Solution is poured by hand from buckets into a pressure tank's filler neck. This piece catches it and leads it in. It carries no pressure. The datum is the neck's upward shoulder, 54 mm in diameter.

- Above the shoulder the neck has a 4 mm relief, then a male M48 x 1.5 thread up to 18 mm.
- A plug closes the neck from above. Its flange is 46 mm across, its stem 28 mm, and the stem's top is at 106 mm.
- The plug is turned by a bar 80 mm long and 8 mm thick, centred at 93 mm. Fingers must get round it.
- A safety valve stands behind the neck. It reaches 15 mm above the shoulder and comes within 68 mm of the axis.
- The piece must come off for cleaning.
- Wet hall, 5 to 40 °C, mild cleaners; 1,500 needed yearly.

With no pressure to hold, polypropylene does the job and shrugs off the cleaner. It is injection moulded with a 2.5 mm wall. The throat is moulded plain so that the core draws straight out, and the M48 x 1.5 thread is cut afterwards.

The throat stays narrow for its first 32 mm, 53.3 mm growing to 54 mm outside. That continues the neck's outline, gives the mould its draft and passes well clear of the safety valve.

Above it the wall sweeps out into a bowl 167 mm across, with its rim 140 mm up. At the height of the plug's bar this leaves more than 25 mm between the bar's ends and the wall for fingers. The rim stands 34 mm above the plug's stem, and the bowl holds about 1.2 L, so a bucket can be poured with the plug's hole running full.

CAD program (CadQuery, mm):

```python
"""Funnel."""

import cadquery as cq

M48_D = 48
NECK_D = 54
FUNNEL_D, FUNNEL_H, THROAT_H, BLEND_D, BLEND_H = 167, 140, 32, 78, 55
FUNNEL_FOOT = 53.3  # draft on the funnel's throat
FUNNEL_WALL = 2.5
NECK_THREAD = 18

funnel = (
    cq.Workplane("XZ")
    .moveTo(FUNNEL_FOOT / 2, 0)
    .lineTo(NECK_D / 2, THROAT_H)
    .tangentArcPoint((BLEND_D / 2, BLEND_H), relative=False)
    .tangentArcPoint((FUNNEL_D / 2, FUNNEL_H), relative=False)
    .lineTo(0, FUNNEL_H)
    .lineTo(0, 0)
    .close()
    .revolve(360, (0, 0, 0), (0, 1, 0))
    .faces("|Z")
    .shell(-FUNNEL_WALL)
)

neck = (
    cq.Workplane("XY")
    .circle((FUNNEL_FOOT - FUNNEL_WALL) / 2)
    .circle(M48_D / 2)
    .extrude(NECK_THREAD)
)

result = funnel.union(neck)
```
